A robot's turning axis ends its travel when a hanging steel pin meets an iron lug on the fixed base. The pin swings aside, and this part softens its landing.

Datum: the middle of the lug's crest, at its inner end.
- The crest is flat, 24 mm wide and free for 50 mm; 40 mm lower, a sloping wall behind leaves only 30 mm. Both flanks fall away at 27° from the upright, and at the inner end they meet the top of the base 37 mm below the crest.
- The pin is 42 mm wide and 12 mm thick. It passes 8 to 20 mm from the inner end.
- Its pivot lies 104 mm above the crest, and it reaches 135 mm below the pivot. It swings 27° to either side, until it is parallel with a flank.
- The pin's bracket passes 45 mm above the crest.
- In a crash, the iron lug takes the force. This part only cushions, and may be replaced afterwards.
- Oil mist and weld dust, 5 to 45 °C.
- 300 a year.

The pin can arrive from either side, so one symmetrical saddle over the crest serves both. It is pressed from NBR, which bears oil, in a simple two-part mould.

The inside copies the lug: 24 mm across the top, then flanks at 27°. The outside runs parallel, 8 mm away, so the swung pin lands flat on the rubber and not on an edge. The top is also 8 mm thick, and its outer corners are rounded to 4 mm.

The flanks reach 32 mm down. The swung pin's lowest corner lies 135 × cos 27° + 21 × sin 27° = 130 mm below its pivot, or 26 mm below the crest, so it still meets rubber.

Along the lug the saddle is 27 mm long and overlaps the 12 mm pin at both faces. At the foot the outer edge is blunted by 1 mm, which avoids a feather edge in the mould. There is no hole: the saddle sits astride the lug and is glued.

The model, in CadQuery:

```python
"""Stop buffer.

The origin lies on the middle of the lug's crest, 30 mm from its inner end; y is up, and z runs toward that end.
"""

import math
import cadquery as cq

STOP_SWING = 27
STOP_LUG = [(z, 12 + (164 - z) * math.tan(math.radians(STOP_SWING))) for z in (116, 164)]  # height and half width of the base's lug, whose flanks lie flat on the swung pin
BUFFER_T, BUFFER_H, BUFFER_X = 8, 32, (-212, -185)  # its rubber saddle

(low, wide), (top, half) = STOP_LUG
foot, swing = half + (wide - half) * BUFFER_H / (top - low), math.radians(STOP_SWING)
more = BUFFER_T / math.cos(swing)
side = [
    (half, 0),
    (foot, -BUFFER_H),
    (foot + more - 1, -BUFFER_H),
    (foot + more - 1, 1 / math.tan(swing) - BUFFER_H),
    (half + more - BUFFER_T * math.tan(swing), BUFFER_T),
]
buffer = (
    cq.Workplane("XY")
    .polyline(side + [(-u, v) for u, v in side[::-1]])
    .close()
    .extrude(BUFFER_X[1] - BUFFER_X[0])
    .edges("|Z")
    .edges(">Y")
    .fillet(4)
)

result = buffer
```
